Two intermediate gears in a toy's gearbox each slow the motion by 4.5 and hand it on. One design must serve both places, to save a mould.

Each turns on a fixed steel pin of 2 mm. Heights are from the gear's lower face, which runs on a plastic boss. The driving pinion has 10 teeth, module 0.5, 20°, shift +0.45, and covers at least 0 to 4 mm. The driven wheel has 45 teeth and shift −0.45. It lies at 3.2 to 5.7 mm in one place and at 5.9 to 8.9 mm in the other, where it can rise another 0.9 mm when an overload clutch slips. All centre distances are 13.75 mm. The next boss is 9.8 mm up.

At slip the driven wheel takes up to 60 mN m, its pitch radius being 11.25 mm. Grease is allowed. Quantity: 100,000 a year.

Both steps at the same centre distance make it a 45-tooth wheel with a 10-tooth pinion on top. The pinion is shifted outward by 0.45 module against undercut, and the wheel inward by as much.

Acetal slides well on steel pins and holds its size, so it is moulded in one piece. Where two of these gears mesh, acetal runs on acetal; grease and a light load have to make up for that.

The wheel is 2.5 mm thick and the pinion 7 mm long. That reaches the driven wheel in either place. When the clutch lifts it by 0.9 mm, 2.7 mm of its face still meshes. The worst tooth force is 60 / 11.25 = 5.3 N.

The bore has 0.08 mm of play on the pin, and its lower mouth is chamfered. A ring recessed into the wheel leaves a 1.5 mm web, closer to the thickness of the other walls, so the gear shrinks more evenly. Overall length is 9.5 mm, with 0.3 mm of end play.

CAD program (CadQuery, mm):

```python
"""Cluster gear."""

import math
import cadquery as cq


def sin(degrees):
    return math.sin(math.radians(degrees))


def cos(degrees):
    return math.cos(math.radians(degrees))


def tan(degrees):
    return math.tan(math.radians(degrees))


def polar(radius, degrees):
    return radius * cos(degrees), radius * sin(degrees)


MODULE, PRESSURE_ANGLE, PINION_TEETH, WHEEL_TEETH = 0.5, 20, 10, 45
SHIFT, THINNING = 0.45, 0.04
PINION_DEPTHS, WHEEL_DEPTHS = (0.9, 1.45), (1.25, 1.25)  # addendum and dedendum, in modules
WHEEL_T, CLUSTER_L, WEB_T = 2.5, 9.5, 1.5
PIN_D = 2
PIN_PLAY = 0.08
LEAD_IN = 0.3


def turned(*points):
    """A solid of revolution about z from its half section."""
    return cq.Workplane("XZ").polyline(points).close().revolve(360, (0, 0, 0), (0, 1, 0))


def gear_outline(teeth, z=0):
    """Involute teeth, one of them on +x; the pinions are shifted outward and the wheels inward."""
    shift, (addendum, dedendum) = (SHIFT, PINION_DEPTHS) if teeth == PINION_TEETH else (-SHIFT, WHEEL_DEPTHS)
    pitch = MODULE * teeth / 2
    base, root, tip = pitch * cos(PRESSURE_ANGLE), pitch - MODULE * (dedendum - shift), pitch + MODULE * (addendum + shift)

    def involute(r):
        angle = math.acos(base / r)
        return math.degrees(math.tan(angle) - angle)

    half = math.degrees((MODULE * (math.pi / 2 + 2 * shift * tan(PRESSURE_ANGLE)) - THINNING) / (2 * pitch)) + involute(pitch)
    flank = [(r, half - involute(r)) for r in (base + (tip - base) * (k / 4) ** 2 for k in range(5))]
    step = 360 / teeth
    outline = cq.Workplane("XY", origin=(0, 0, z)).moveTo(*polar(root, -half))
    for k in range(teeth):
        middle = k * step
        rising = [polar(r, middle - angle) for r, angle in flank]
        falling = [polar(r, middle + angle) for r, angle in reversed(flank)]
        outline = (
            outline.lineTo(*rising[0])
            .spline(rising[1:], includeCurrent=True)
            .threePointArc(polar(tip, middle), falling[0])
            .spline(falling[1:], includeCurrent=True)
            .lineTo(*polar(root, middle + half))
            .threePointArc(polar(root, middle + step / 2), polar(root, middle + step - half))
        )
    return outline.close()


gear = (
    gear_outline(WHEEL_TEETH)
    .extrude(WHEEL_T)
    .cut(turned((4, WEB_T), (9, WEB_T), (9.2, WHEEL_T), (3.8, WHEEL_T)))
    .union(gear_outline(PINION_TEETH, WHEEL_T).extrude(CLUSTER_L - WHEEL_T))
    .cut(cq.Workplane("XY").circle((PIN_D + PIN_PLAY) / 2).extrude(CLUSTER_L))
)

# lead-in for the pin at the wheel's end of the bore
gear = gear.faces("<Z").edges(cq.selectors.RadiusNthSelector(0)).chamfer(LEAD_IN)

result = gear
```
